This pinion drives the last wheel of a small gearbox, so it carries the highest tooth force in the train. Datum: its front end.

- It turns freely on a fixed, hardened 2 mm pin, at up to 257 rpm, both ways.
- Driven wheel: 40 teeth, steel, module 0.4, 20°, shifted in by 0.4 module, 10 mm away. Its face lies from 0.68 to 4.68 mm. The ratio is 4:1.
- It is itself driven by a steel wheel 2.5 mm wide on the same axis, from 5.3 mm back. The two must turn as one and stay together. The wheel's hole can be broached to any form.
- Washers on the pin leave 7.95 mm of length for both.
- Jam: 150 N on a tooth, which is 0.3 N m.
- Lithium grease; no service. 50,000 a year.

A 4:1 ratio against 40 teeth gives ten teeth, shifted out by 0.4 module to match the wheel. In a jam, 150 N at the tip of a tooth gives 6 × 150 × 0.78 / (4 × 0.71²), about 350 MPa at its root. Case-hardened steel takes that, and its hard bore resists wear on the pin. The 2.1 mm bore leaves 0.61 mm under the teeth.

The pinion is 7.8 mm long. The front 5.3 mm has full teeth, which cover the driven wheel with 0.3 mm or more to spare at each end, float included. Behind that, the same teeth are turned down to stubs 0.4 mm high. They form a spline for the driving wheel, and the shoulder locates it. The ten stub flanks carry 0.3 N m at about 20 MPa.

The stubs' ends are staked outward by 0.3 mm into the wheel's countersink. That locks the pair without adding length. Case-hardened ends would crack under the punch, so after hardening, and before the wheel goes on, the last 1 mm of the stubs is softened by induction at about 700 °C, with the full teeth held in a cooled collet. The teeth and the bore under them stay hard, and 20 MPa is little for the softened flanks.

The model, in FreeCAD:

```python
"""Third pinion."""

import math
import FreeCAD as App
import Part
from FreeCAD import Vector

PRESS = 0.02
EDGE = 0.2  # broken edges of small pieces
MODULE, PRESSURE_ANGLE, SHIFT, ROOT_R = 0.4, 20, 0.4, 0.12
PINION_TEETH = (10, 10, 12, 10)  # motor pinion, then clusters 1 to 3
PINION_L = (3.5, 5.1, 7.8, 7.8)
WHEEL_W = (2, 2, 2.5, 4)
PINION_BACKLASH = 0.01
STUB_H = 0.4  # pinion teeth are turned down to this height, as the spline that carries the wheel
FLARE, FLARE_STOCK = 0.3, 0.05  # their ends are staked over into a countersink of the wheel; the length that this takes
GEAR_BORE = 2.1  # of all that turns on the pins; it outlasts the pinions' hardening
Z = Vector(0, 0, 1)


def polar(radius, degrees):
    return Vector(radius * math.cos(math.radians(degrees)), radius * math.sin(math.radians(degrees)), 0)


def half_section(points):
    """Half a section (radius, z) for a revolve about z."""
    corners = [Vector(r, 0, z) for r, z in points]
    return Part.Face(Part.makePolygon(corners + corners[:1]))


def tip_d(teeth, shift):
    return MODULE * (teeth + 2 + 2 * shift)


def root_d(teeth, shift):
    return MODULE * (teeth - 2.5 + 2 * shift)


def stub_d(teeth):
    return root_d(teeth, SHIFT) + 2 * STUB_H


def half_tooth(teeth, shift, backlash, radius):
    """Half the angle that an involute tooth takes up at this radius."""
    pressure = math.radians(PRESSURE_ANGLE)
    base = MODULE * teeth / 2 * math.cos(pressure)
    roll = math.acos(min(base / radius, 1))
    thick = MODULE * (math.pi / 2 + 2 * shift * math.tan(pressure)) - backlash
    return math.degrees(thick / (MODULE * teeth) + math.tan(pressure) - pressure - math.tan(roll) + roll)


def tangent_arc(start, end, tangent):
    """Arc from start to end that leaves start along the unit vector tangent."""
    chord = end - start
    along = chord / chord.Length
    middle = start + (tangent + along) * (chord.Length / (2 * (1 + tangent.dot(along))))
    return Part.Arc(start, middle, end)


def gear_outline(teeth, shift, backlash):
    """Involute teeth, the first on x."""
    tip, root = tip_d(teeth, shift) / 2, root_d(teeth, shift) / 2
    start = MODULE * teeth / 2 * math.cos(math.radians(PRESSURE_ANGLE))
    flank = [(r, half_tooth(teeth, shift, backlash, r)) for r in (start + (tip - start) * f for f in (0, 0.1, 0.3, 0.6, 1))]
    pitch, foot, top = 360 / teeth, flank[0][1], flank[-1][1]
    toe = foot + math.degrees(ROOT_R / root)
    tooth = []
    for side in (-1, 1):
        involute = Part.BSplineCurve()
        involute.interpolate([polar(r, side * a) for r, a in flank])
        low = polar(root + ROOT_R, side * foot)
        tooth += [
            involute,
            Part.LineSegment(polar(start, side * foot), low),
            tangent_arc(low, polar(root, side * toe), polar(-1, side * foot)),
        ]
    tooth.append(Part.Arc(polar(tip, -top), polar(tip, 0), polar(tip, top)))
    tooth.append(Part.Arc(polar(root, toe), polar(root, pitch / 2), polar(root, pitch - toe)))
    edges = [curve.toShape().rotated(Vector(), Z, k * pitch) for k in range(teeth) for curve in tooth]
    return Part.Face(Part.Wire(Part.sortEdges(edges)[0]))


cluster = 3
staked = True

teeth, shoulder = PINION_TEETH[cluster], PINION_L[cluster] - WHEEL_W[cluster - 1]
length = PINION_L[cluster] + (0 if staked else FLARE_STOCK)
stub, outside = (stub_d(teeth) + PRESS) / 2, tip_d(teeth, SHIFT)
end = [(stub + FLARE, length), (stub, length - FLARE)] if staked else [(stub - EDGE, length), (stub, length - EDGE)]

pinion = gear_outline(teeth, SHIFT, PINION_BACKLASH).extrude(Vector(0, 0, length))
turned = half_section([(stub, shoulder), (outside, shoulder), (outside, length), *end]).revolve(Vector(), Z, 360)
pinion = pinion.cut(turned.rotated(Vector(), Z, 180 / teeth))  # its seam lies between two teeth
pinion = pinion.cut(Part.makeCylinder(GEAR_BORE / 2, length))
pinion = pinion.cut(Part.makeCone(GEAR_BORE / 2, GEAR_BORE / 2 + EDGE, EDGE, Vector(0, 0, length - EDGE)))

result = pinion
Part.show(result)
```
